- Carries a crank made of two steel cheeks, which swings through 29 degrees in a switch mechanism.
- Datum: the middle between two chassis plates. Each plate holds a composite bush of 16 mm bore; the bushes' inner faces are at ±29 mm and their outer ends at ±41 mm.
- The cheeks are 6 mm thick, lie from 7 to 13 mm on each side of the middle, and have 22.1 mm bores. They must become one rigid piece with the shaft.
- Worst load: a shock of 21 kN square to the shaft, shared by both cheeks. It is the sum of the forces on the crank's three pins as the mechanism latches.
- Dry, greased box, -40 to +40 °C, 10,000 operations.
- 1,200 a year.

The cheeks' bores call for a 22 mm shaft, and welding is the simplest way to make cheeks and shaft one piece. That points to S355, which welds well and is strong enough. Bright bar already has the middle diameter, so only the two journals are turned.

Those are 15.94 mm, a running fit in the 16 mm bushes, and end flush with them at ±41 mm. The shoulders stand at ±28.9 mm and leave 0.1 mm of end play on each side.

Each bush takes 10.5 kN. In the middle, with the cheeks 10 mm and the bushes 35 mm out, bending is 10,500 x 25 / 1,045 = 251 MPa. At a shoulder the lever is only 6.1 mm, and the journal sees 161 MPa. Both stay below 345 MPa, the yield of S355 at this thickness. Zinc plating protects it.

CAD program (FreeCAD, mm):

```python
"""Crank shaft."""

import FreeCAD as App
import Part
from FreeCAD import Vector

RUN = 0.06  # play of a running fit, off the shaft
CHASSIS_T = 5
CHASSIS_IN = 30
CHASSIS_OUT = CHASSIS_IN + CHASSIS_T
CRANK_SHAFT_D = 22
JOURNAL_D = 16

edge = 0.5
end = CHASSIS_OUT + 6
shoulder = CHASSIS_IN - 1.1

# the journals, with both ends chamfered
journal = Part.makeCylinder((JOURNAL_D - RUN) / 2, 2 * end, Vector(0, 0, -end))
journal = journal.makeChamfer(edge, [e for e in journal.Edges if isinstance(e.Curve, Part.Circle)])

shaft = Part.makeCylinder(CRANK_SHAFT_D / 2, 2 * shoulder, Vector(0, 0, -shoulder))
shaft = shaft.fuse(journal).removeSplitter()

result = shaft
Part.show(result)
```
